Design the lower half of a sealed box for a fused power distribution board. Each orchard robot has three, so plan for 6,000 a year. Two hang on a sloping tank wall, 85 mm apart from centre to centre across their width; one lies on a metal deck.

All sizes are from the box's centre. Two M5 threads hold it, at x ±69 mm. The board is 116 x 54 x 1.6 mm, with 2.9 mm tapping screws at x ±52, y ±16, and needs 3 mm free below for solder pins. Its sockets have collars 11.9 mm above the board's top. One sponge gasket, 124 x 76 mm, seals both these collars and your rim. The cover presses it down with six 2.9 mm tapping screws at x 0 and ±56.5, y ±32.5.

People push plugs into the sockets from above. The box meets spray chemicals and jets of water, and nothing may leak in past a screw.

Collars and rim share one flat gasket, so they must be level. With the board's underside at 6.5 mm its top is at 8.1, and the rim comes to 20 mm. That leaves 3.5 mm under the board for the pins.

The box is injection moulded in PA6-GF30, stiff enough to keep the rim flat between screws. Walls and floor are about 3 mm, with 1 degree of draft. The plan of 124 x 76 mm matches the gasket and leaves 9 mm between neighbours on the tank.

Six further pillars support the board between its screws, so that pushing a plug in does not bend it. The cover's screws enter pillars 9.4 mm across. These are cored from below against sink marks, but 2.5 mm of plastic stays between core and screw hole, so no water gets through. The mounting ears lie outside the sealed room for the same reason.

The part in FreeCAD (millimetres):

```python
"""Hub base."""

import math
import FreeCAD as App
import Part
from FreeCAD import Vector

HUB_L, HUB_W, HUB_RIM, HUB_WALL, HUB_EAR, HUB_BOARD_Z = 124, 76, 20, 3, 69, 6.5
HUB_BOARD_SCREWS = [(x, y) for x in (-52, 52) for y in (-16, 16)]
HUB_SCREWS = [(x, y) for x in (-56.5, 0, 56.5) for y in (-32.5, 32.5)]
COVE, RIB_COVE = 1.5, 0.8  # inside corners of the mouldings: between walls, and at the feet of ribs and bosses


def tan(degrees):
    return math.tan(math.radians(degrees))


def outline(length, width, radius, z):
    """A centred rectangle with rounded corners at height z."""
    x, y = length / 2, width / 2
    corners = [(x, -y, 1, -1), (x, y, 1, 1), (-x, y, -1, 1), (-x, -y, -1, -1)]
    arcs = []
    for k, (u, v, su, sv) in enumerate(corners):
        centre = Vector(u - su * radius, v - sv * radius, z)
        points = []
        for degrees in (-90, -45, 0):
            a = math.radians(degrees + 90 * k)
            points.append(centre + Vector(math.cos(a), math.sin(a), 0) * radius)
        arcs.append(points)
    edges = []
    for k, points in enumerate(arcs):
        edges.append(Part.Arc(*points).toShape())
        edges.append(Part.LineSegment(points[2], arcs[(k + 1) % 4][0]).toShape())
    return Part.Wire(edges)


def drafted(length, width, radius, start, end, draft):
    """A rounded block that draws in by the draft from start to end."""
    inset = abs(end - start) * tan(draft)
    return Part.makeLoft([
        outline(length, width, radius, start),
        outline(length - 2 * inset, width - 2 * inset, radius - inset, end),
    ], True, True)


def pegs(diameter, start, end, at, draft):
    """Round bosses from start to end; with draft they narrow toward the end."""
    height = abs(end - start)
    tip = diameter / 2 - height * tan(draft)
    direction = Vector(0, 0, 1 if end > start else -1)
    cones = []
    for x, y in at:
        cone = Part.makeCone(diameter / 2, tip, height, Vector(x, y, start), direction)
        # the seam faces outward, so that the walls swallow it
        turn = math.degrees(math.atan2(y, x))
        cone.rotate(Vector(x, y, 0), Vector(0, 0, 1), turn)
        cones.append(cone)
    return cones


HUB_EARS = [(s * HUB_EAR, 0) for s in (-1, 1)]
HUB_FLOOR = 3

# Tray with ears
base = drafted(HUB_L, HUB_W, 5, 0, HUB_RIM, 1)
base = base.fuse(drafted(2 * (HUB_EAR + 8), 20, 6, 0, HUB_FLOOR, 2)).removeSplitter()
base = base.cut(drafted(HUB_L - 2 * HUB_WALL, HUB_W - 2 * HUB_WALL, 5 - HUB_WALL, HUB_RIM, HUB_FLOOR, 1))
base = base.fuse(pegs(9.4, HUB_FLOOR, HUB_RIM, HUB_SCREWS, 0.5)).removeSplitter()

# Upright corners between the screw bosses and the walls
middle = (HUB_FLOOR + HUB_RIM) / 2
corners = [e for e in base.Edges if abs(e.CenterOfMass.z - middle) < 0.5]
base = base.makeFillet(COVE + 0.5, corners)

# Around the floor, and where the ears meet the outer walls
feet = [e for e in base.Edges
        if abs(e.CenterOfMass.z - HUB_FLOOR) < 0.01 and abs(e.CenterOfMass.x) < HUB_L / 2]
base = base.makeFillet(COVE, feet)

# Screw holes
base = base.cut(pegs(2.4, HUB_RIM, HUB_RIM - 10, HUB_SCREWS, 0.5))
base = base.cut(pegs(4.4, 0, HUB_RIM - 12.5, HUB_SCREWS, 1))

# Board supports
supports = HUB_BOARD_SCREWS + [(x, y) for x in (-24, 0, 24) for y in (-16, 16)]
base = base.fuse(pegs(6.4, HUB_FLOOR, HUB_BOARD_Z, supports, 2))
feet = [e for e in base.Edges
        if isinstance(e.Curve, Part.Circle)
        and abs(e.Curve.Radius - 3.2) < 0.01
        and abs(e.CenterOfMass.z - HUB_FLOOR) < 0.01]
base = base.makeFillet(RIB_COVE, feet)
base = base.cut(pegs(2.4, HUB_BOARD_Z, 1.2, HUB_BOARD_SCREWS, 0.5))

# Ear holes
base = base.cut([Part.makeCylinder(5.5 / 2, HUB_FLOOR, Vector(x, y, 0)) for x, y in HUB_EARS])

result = base
Part.show(result)
```
